Design the cover panel over the tape roll and the outlet of a bench dispenser. y runs back from the front of the side plates at their foot, z up from the bench. Beside the panel's front edge the side plates reach forward to y = -6.

It closes between side plates with inner faces 155 mm apart. Steel cheek plates, 2.5 mm thick, carry it along both side edges and hang on a hinge axis at (397, 165). Shut, it lies on an 8 mm cross rod at (0.2, 182). Open, at 105 degrees, it must land on the top edge of the rear plate at (405, 156.6).

It has to clear a roll whose top is at z = 231 above y = 284, and a roller whose top is at z = 234 above y = 388. Under its front edge a wetting plate reaches up to z = 159.5.

People lean on it with 100 N, and it's the face of the product. Make 2,000 a year.

This is a large visible panel with support along its edges, so thin sheet will do if it is stiffened. I use 1 mm DC01, a soft steel that presses and folds well. It is laser cut, folded, ribbed in a press tool that fits the folded panel, and powder coated.

The panel is 153 mm wide, which leaves 1 mm a side. Its top rises from 220 mm at the front to 243 mm at the rear and clears both roll and roller. The front slopes down, and this slope lies on the cross rod. A short front lip ends at 162 mm, just above the wetting plate.

The rear flap runs down to 170 mm. When the lid opens, the flap meets the rear plate's edge about 5 mm from its end.

Two ribs, just over 2 mm high, run from front to rear and stiffen the panel along its length. Their flanks slope, so the sheet isn't torn in pressing, and they fade out on the front slope. On the way they cross the bend at the top of that slope, so they are pressed after folding: a fold made across finished ribs would crush them.

The model, in OpenSCAD:

```openscad
// Lid.

$fn = 96;

THIN = 1;
SIDE = 2.5;
LENGTH = 405;
HALF = 77.5;
OUT = HALF + SIDE;
LID_BACK = 403;
LID_LINE = [[-5.5, 162], [-5.5, 183], [27, 220], [LID_BACK, 243], [LID_BACK, 170]];
LID_HALF = HALF - 1;
LID_RIB_X = 48;

// A closed outline, its points clockwise, with one corner radius for each point.
function outline(points, radii) = [
    for (i = [0 : len(points) - 1])
        let (
            n = len(points),
            p = points[i],
            a = p - points[(i + n - 1) % n],
            b = points[(i + 1) % n] - p,
            heading = atan2(a.y, a.x),
            turn = (heading - atan2(b.y, b.x) + 360) % 360,
            start = heading + 90,
            mid = start - turn / 2,
            r = radii[i],
            centre = p - r / cos(turn / 2) * [cos(mid), sin(mid)],
            steps = r > 0 ? ceil($fn * turn / 360) : 0
        )
        for (k = [0 : steps])
            let (angle = start - turn * k / max(steps, 1))
            centre + r * [cos(angle), sin(angle)]
];

// Extrudes a profile drawn in Y and Z to both sides of x = 0.
module extrude_x(half) {
    rotate([90, 0, 90])
        linear_extrude(height = 2 * half, center = true)
            children();
}

module lid_side(inset) {
    points = [
        [LID_LINE[0].x, 150],
        LID_LINE[1], LID_LINE[2], LID_LINE[3],
        [LID_BACK, 150]
    ];
    offset(delta = -inset)
        polygon(outline(points, [0, 4, 4, 14, 0]));
}

module crest(inset) {
    points = [[-1, 187.5], [26, 222], [388, 244.5], [399, 235], [399, 187.5]];
    offset(delta = -inset - 0.01)
        polygon(outline(points, [6, 6, 12, 6, 6]));
}

// All that lies under the lid's outer (0) or inner (THIN) face. Two ribs run out on the front slope.
module lid_form(inset) {
    w = 2.5 - 0.28 * inset;

    extrude_x(OUT + 5 + inset) lid_side(inset);

    for (x = [-LID_RIB_X, LID_RIB_X])
        translate([x, 0, 0])
            hull() {
                extrude_x(w) crest(inset);
                extrude_x(w + 5) crest(inset + 3);
            }
}

front = LID_LINE[0].y;
rear = LID_LINE[4].y;

module bounds() {
    extrude_x(LID_HALF)
        polygon([
            [-10, front], [0, front], [0, rear],
            [LENGTH, rear], [LENGTH, 250], [-10, 250]
        ]);
}

module lid() {
    intersection() {
        difference() {
            lid_form(0);
            lid_form(THIN);
        }
        bounds();
    }
}

lid();
```
